For the lock of a tool chest's lid we need the piece that the key turns. Origin: the lock's axis, seen from the front; x right, z up.

The lock ends in a 6 mm square, 1.9 mm long, with a 12 mm washer and a screw behind it. The key turns it a quarter turn anticlockwise to lock. The lid carries a fixed tongue, centred on x = 0, from z = 30 to 32, and up to 13.1 mm wide in the cam's plane. It comes straight down with the lid and must be free to leave when unlocked.

The tray's floor is at z = -32, and the lid's top at z = 52. Locked, the lid may be pulled up with 200 N. 20,000 a year, in damp garages.

A straight cam can't get above a tongue that sits over the lock's own axis. It needs an arm that passes beside the tongue and a hook that reaches across its top.

The hook is an arc round the lock's axis with a 33.5 mm inner radius and 7 mm of width. It clears the tongue's top by 1.5 mm in the middle and 0.8 mm at the corners, and swings over it without wedging. The 9 mm arm is set 25 degrees off, so that it stands about 2 mm beside the tongue when locked. Unlocked, the hook lies to the right, out of the tongue's way and above the tray's floor.

The pull acts about 11 mm from the hook's root. On a section 7 mm wide and 2 mm thick, 200 N gives about 140 MPa, which S355 carries.

The piece is flat, so it is simply blanked, tumbled and zinc plated. Its 6.2 mm square hole sits in a 20 mm disc.

The part in OpenSCAD (millimetres):

```openscad
// Hook cam, drawn flat as seen from the front: y here is the brief's z.

$fn = 96;

HEAVY = 2;
CH_H = 306;
LOCK_SQUARE = 6;
LOCK_Z = 285;
CAM_W = 20;
STRIKER_Z = 9;

inner = CH_H + STRIKER_Z + HEAVY - LOCK_Z + 1.5;

module slot(length, d) {
    hull()
        for (side = [-1, 1])
            translate([side * (length - d) / 2, 0])
                circle(d = d);
}

// unlocked; a quarter turn brings the hook over the striker
module sector() {
    polygon([[0, 0], [50, -30], [50, 12]]);
}

module hook() {
    intersection() {
        difference() {
            circle(r = inner + 7, $fn = 360);
            circle(r = inner, $fn = 360);
        }
        sector();
    }
}

module arm() {
    rotate(-25)
        translate([inner / 2 + 1, 0])
            slot(inner + 2 + 9, 9);
}

module hub() {
    circle(d = CAM_W);
}

linear_extrude(HEAVY)
    difference() {
        union() {
            hook();
            arm();
            hub();
        }
        square(LOCK_SQUARE + 0.2, center = true);
    }
```
